At a machine's loading window a clear hood keeps the operator's hands low and in front; this piece closes the hood's rear. Heights are from the floor, depths from the machine's front face. The hood's roof is 8 mm thick with its underside at 1,314 mm and its rear edge at a depth of 190. Its two polycarbonate sides, 8 mm thick, stand 374 mm apart and also end at 190. Below, nests with their tops at 1,064 mm turn past, and an arm swings a paper card through with its upper face at up to 1,116.5 mm. The piece should leave as little room for a hand as that allows, and stay clear to look through. It may get a knock of 100 N. Five a year will do.

The lower edge is the real choice here. It comes down to 1,120 mm, 3.5 mm above the highest card; that is tight, but each extra millimetre widens the gap for a hand, which is now 1,120 - 1,064 = 56 mm above the nests.

From there to the roof's underside makes the plate 194 mm high, and it fills the 374 mm between the sides. It is 8 mm polycarbonate, the same as its neighbours, so all joints can be cemented and no screw heads block the view.

Three edges are cemented: (374 + 2 × 194) × 8 = 6,100 mm² of joint, so a 100 N knock means about 0.02 MPa on average. Bending decides, though. If the knock lands at the middle of the free lower edge and only the lowest 50 mm carries it, each end sees 100 × 374 / 8 = 4,700 N mm, and the cement there 4,700 / (50 × 8² / 6) = 8.8 MPa. The plate takes that easily; the cement should be one rated for at least 20 MPa on polycarbonate. The shape is a plain rectangle routed from sheet, with square edges that give the cement its full width.

CAD program (CadQuery, mm):

```python
"""Hood back. y points up and z toward the operator; the origin is the lower left corner of the rear face, seen from the front, 1120 above the floor and 190 deep."""

import cadquery as cq

GRID = 45
HALF = GRID / 2
MULLION_X = (382.5, 817.5)
PANE_T = 8
HOOD_TOP = 1322
HOOD_SKIRT = 1120
HOOD_W = (MULLION_X[1] - HALF) - (MULLION_X[0] + HALF) - 2 * PANE_T

result = cq.Workplane("XY").box(HOOD_W, HOOD_TOP - PANE_T - HOOD_SKIRT, PANE_T, centered=False)
```
